This part closes the outer end of a ball-screw slide on an outdoor rail trolley. It also carries the screw's free end and a travel stop.

Heights are from the base's underside; sideways positions from its centre line.
- Base end: 86 × 10 mm, with M5 threads 28 mm each side and Ø4 dowels, 6 mm proud, 14 mm each side, all at height 5.
- Cover: 2 mm sheet, 86 × 72 mm inside, reaching 3.8 mm past the base.
- Screw: at height 51. Its bearing, Ø22 × 7, starts 1 mm past the base and must float lengthwise; the screw ends 9 mm past it.
- Rubber buffer: M4 stud at height 30, pushed with up to 300 N.
- Oil must be able to get in with the part fitted, through openings that can be shut.
- A wheel guard passes close by: stay within 47 mm of the centre line.
- Left and right slides; 12 a year.

The bearing seat must line up with the screw, so seat, dowel holes and locating step are milled together in one block of 6061-T6, 20 thick. All features mirror about the centre line, so one piece serves both slides.

A 4 mm step fills the cover's end, and the 16 mm behind it covers the sheet's edge. The Ø22 seat is 11 deep. The bearing uses the first 8 and has 3 behind it. It sits tight on the screw, whose end stays 2 off the floor, so the two can float 2.

The buffer's 300 N acts at height 30, while the screws sit 5 above the edge that the part tips on. They share 300 × 30 / 5 = 1,800 N, or 900 N each, well within an M5.

Two pockets, 16 deep, take out metal and leave a 4 mm floor. Their corners have a 6.5 radius for the cutter. An M4 oil hole opens into each. A pad on each side brings the half width to 46.5.

The model, in CadQuery:

```python
"""Slide end cap. x is sideways and y is the height; z runs from the outer face, at 0, to the face that meets the base's end, at 20."""

import math
import cadquery as cq

SHEET_T = 2
BASE_W = 86
BASE_T = 10
SLIDE_H = 72
SCREW_Z = 51
END_CAP_T = 20
END_CAP_SPIGOT = 4
BLOCK_H = 16
CARRIAGE_T = 8
CARRIAGE_Z = BASE_T + BLOCK_H
PLATE_SCREWS = (28, -28)
END_CAP_DOWELS = (14, -14)
PITCH = {3: 0.5, 4: 0.7, 5: 0.8, 6: 1, 8: 1.25, 10: 1.5, 12: 1.75}
CLEAR = {3: 3.4, 4: 4.5, 5: 5.5, 6: 6.6, 8: 9, 12: 13}

BUFFER_Z, FLOAT_SEAT = CARRIAGE_Z + CARRIAGE_T / 2, (22, 11)  # bearing 608
END_CAP_POCKETS, END_CAP_POCKET_DEPTH, POCKET_R = [[(k * 15, 15), (k * 38, 15), (k * 38, 66), (k * 15, 66)] for k in (-1, 1)], 16, 6.5
OIL_HOLES, END_CAP_PAD = [(k * 27, 57) for k in (-1, 1)], (26, 1.5)  # a screw shuts each oil hole


def drilled(d, depth, at):
    """A drill with its tip, to cut downwards from the inner face."""
    r = d / 2
    return (
        cq.Workplane("XZ")
        .polyline([(0, 0), (r, 0), (r, -depth), (0, -depth - 0.6 * r)])
        .close()
        .revolve(360, (0, 0, 0), (0, 1, 0))
        .translate((*at, END_CAP_T))
    )


def end_cap_plate():
    """The cover's outside, with a pad on the left and one on the right."""
    side, top, corner = BASE_W / 2 + SHEET_T, SLIDE_H + SHEET_T, 2 * SHEET_T
    pad_x = side + END_CAP_PAD[1]
    low, high = (SLIDE_H - END_CAP_PAD[0]) / 2, (SLIDE_H + END_CAP_PAD[0]) / 2
    # the inside corners keep the cutter's round
    angle = math.acos(1 - END_CAP_PAD[1] / POCKET_R)
    reach = POCKET_R * math.sin(angle)
    mid_x = side + POCKET_R * (1 - math.cos(angle / 2))
    mid_y = reach - POCKET_R * math.sin(angle / 2)
    return (
        cq.Workplane("XY")
        .moveTo(0, 0)
        .lineTo(side, 0)
        .lineTo(side, low - reach)
        .threePointArc((mid_x, low - mid_y), (pad_x, low))
        .lineTo(pad_x, high)
        .threePointArc((mid_x, high + mid_y), (side, high + reach))
        .lineTo(side, top - corner)
        .tangentArcPoint((side - corner, top), relative=False)
        .lineTo(0, top)
        .mirrorY()
        .extrude(END_CAP_T - END_CAP_SPIGOT)
    )


# The room under the cover
spigot = (
    cq.Workplane("XY")
    .box(BASE_W, SLIDE_H, END_CAP_T, centered=(True, False, False))
    .edges("|Z and >Y")
    .fillet(SHEET_T)
)
cap = end_cap_plate().union(spigot)

for pocket in END_CAP_POCKETS:
    cap = cap.cut(
        cq.Workplane("XY", origin=(0, 0, END_CAP_T - END_CAP_POCKET_DEPTH))
        .polyline(pocket)
        .close()
        .extrude(END_CAP_POCKET_DEPTH)
        .edges("|Z")
        .fillet(POCKET_R)
    )

cap = (
    cap.faces(">Z")
    .workplane(origin=(0, 0, END_CAP_T))
    .pushPoints([(0, SCREW_Z)])
    .hole(*FLOAT_SEAT)
    .pushPoints([(v, BASE_T / 2) for v in PLATE_SCREWS])
    .hole(CLEAR[5])
    .pushPoints(OIL_HOLES)
    .hole(4)
    .pushPoints([(0, BUFFER_Z)])
    .hole(4, 8)
)

# Blind threads; the drill goes three pitches deeper.
cap = cap.cut(drilled(round(4 - PITCH[4], 1), math.ceil(8 + 3 * PITCH[4]), (0, BUFFER_Z)))
for v in END_CAP_DOWELS:
    cap = cap.cut(drilled(4, 7 + 1, (v, BASE_T / 2)))

result = cap
```
